Graphics cards lie inside a server behind its perforated front panel. Each needs a new end bracket that ties it to that panel, the same piece whether the card lies face up or face down.

Datum: x 0 at the tips of the card's fingers, y 0 at the outer face of the card's own bracket, which comes off, and pointing inward, z 0 at the middle of its circuit board; mm.

- The board is 1.6 thick, with an M3 screw at x 100, y 7, its head on the +z side. The server's cover lies at z 4 over a card that lies face down.
- The card's parts reach z -35.6.
- Two spacers on the panel end at y -1. M3 screws come through them at x 16 and 102, z -16.35.
- The panel's vents cover x 22 to 96, z -32 to -1; oil enters there.
- The card weighs 1.5 kg and bears down on the bracket when the server hangs: 15 N along -y.
- 6,000 a year.

At 6,000 a year this small piece repays a progressive die. It is 1.0 galvanised steel, which fills the space between the spacers and the plane where the card's own bracket ended.

The face is a frame round a window of 74 x 28.5, so nearly all of the panel's vents stay open. Upright strips of 10.5 and 11 remain at its ends and carry the two panel screws. Their holes are drawn inward into collars 1.1 high and tapped M3, since plain sheet would hold only two threads and a loose nut could not be reached behind the panel. The collars reach y 1.1 and the inside of the upper bend y 1, so the card's board and parts must begin farther in than that; measure this on the card before the die is made.

The upper edge is bent inward to lie on the board's +z face. It carries a tongue, 9 wide, that reaches y 12 for the board's own screw, with a countersunk hole to keep the head low.

The panel screws sit at half the height between the two card positions, so one bracket fits both ways up.

The model, in CadQuery:

```python
"""Card bracket."""

import cadquery as cq

T = 1  # sheet, and its inside bend radius
M = T / 2  # to the sheet's middle
RIVET_HOLE = 3.1
SINK = 4.5
CARD_T = 1.6
HIGH_Z = 38.5
LOW_Z = 5.8
CARD_MID, CARD_GRID, CARD_FIXINGS, CARD_TAB = (LOW_Z - HIGH_Z) / 2, 59, (16, 102), (100, 7)  # on a front card's bracket, from the fingers' tips
COLLAR_H = 1.1

z, x = CARD_T / 2 + M, CARD_TAB[0]
bend = z - 1.5 * T  # where the upright sheet starts to bend

plate = (
    cq.Workplane("XY")
    .box(107 - 11.5, T, bend + 35, centered=False)
    .translate((11.5, -T, -35))
)

flange = (
    cq.Workplane("YZ", origin=(22, 0, 0))
    .moveTo(0, -5)
    .lineTo(0, bend)
    .tangentArcPoint((T, z - M), relative=False)
    .lineTo(3.5, z - M)
    .lineTo(3.5, z + M)
    .lineTo(T, z + M)
    .tangentArcPoint((-T, bend), relative=False)
    .lineTo(-T, -5)
    .close()
    .extrude(x + 4.5 - 22)
)

tab = (
    cq.Workplane("XY")
    .box(9, 12 - 1.2, T)
    .edges("|Z")
    .fillet(2)
    .translate((x, (1.2 + 12) / 2, z))
)

window = (
    cq.Workplane("XY")
    .box(74, T, 32 - 3.5)
    .edges("|Y")
    .fillet(2)
    .translate((CARD_GRID, -M, -(32 + 3.5) / 2))
)

# Drawn out of the sheet and tapped M3.
fixings = [(u, CARD_MID) for u in CARD_FIXINGS]
collars = cq.Workplane("XZ").pushPoints(fixings).circle((3 + T) / 2).extrude(-COLLAR_H)
threads = cq.Workplane("XZ").pushPoints(fixings).circle(3 / 2).extrude(COLLAR_H + 0.1, both=True)

bracket = (
    plate.union(flange)
    .union(tab)
    .cut(window)
    .copyWorkplane(cq.Workplane("XY", origin=(0, 0, z + M)))
    .pushPoints([CARD_TAB])
    .cskHole(RIVET_HOLE, SINK, 90)
    .union(collars)
    .cut(threads)
)

result = bracket
```
